Each corner of a travelling frame hangs from a trolley through a plate welded on top of the frame tube. The plate is wider than the tube, and its overhang needs support from below on both sides.

- Tube: 60 mm wide, 80 mm high, 2 mm wall. Datum: the top edge of its side face.
- Plate: 5 mm thick, 200 mm long, overhanging the side face by 28 mm.
- Bolt heads, 13 mm across flats, sit under the overhang 75 mm to either side of the plate's middle.
- Load: 750 N upward on these two bolts, whose axes lie 10 mm out from the side face.
- Nothing may stand out past the plate or below the tube.
- Indoor use; 80 pieces a year.

With 750 N acting 10 mm out, the overhang brings 7.5 N m into the top of a tube wall only 2 mm thick. A triangular rib spreads that moment down the side face.

I laser-cut it from 5 mm S235, the same thickness as the plate above. It is 70 mm high, which keeps it 10 mm above the tube's lower edge. At the top it reaches out 26 mm, 2 mm short of the plate's edge, so it stays inside the outline. The outer edge drops 10 mm straight down before it slopes in, and the foot is 8 mm wide; no corner runs out to a sharp point that would burn away in welding.

The rib stands at the plate's middle, between the bolts, where a spanner still reaches both heads. It is welded to tube and plate and coated with them.

The part in build123d (millimetres):

```python
"""Gusset, drawn lying flat. Its origin is on the top edge of the tube's side face; x points out from that face, y up and z along the tube."""

from functools import cache
from build123d import *

FRAME_W = 60
SADDLE_W = 116
GUSSET_H, GUSSET_T = 70, 5


def outline(*corners):
    """A closed sketch through corners (x, y) or (x, y, radius)."""
    points = [c[:2] for c in corners]
    turn = sum(a[0] * b[1] - a[1] * b[0] for a, b in zip(points, points[1:] + points[:1]))
    with BuildSketch() as shape:
        Polygon(*(points if turn > 0 else points[::-1]), align=None)
        for x, y, *radius in corners:
            if radius:
                fillet(shape.vertices().sort_by_distance((x, y, 0))[0], radius[0])
    return shape.sketch


@cache
def make_gusset():
    reach = (SADDLE_W - FRAME_W) / 2 - 2
    with BuildPart() as gusset:
        extrude(outline((0, 0), (0, -GUSSET_H), (8, -GUSSET_H), (reach, -10), (reach, 0)), amount=GUSSET_T)
    return gusset.part


result = make_gusset()
```
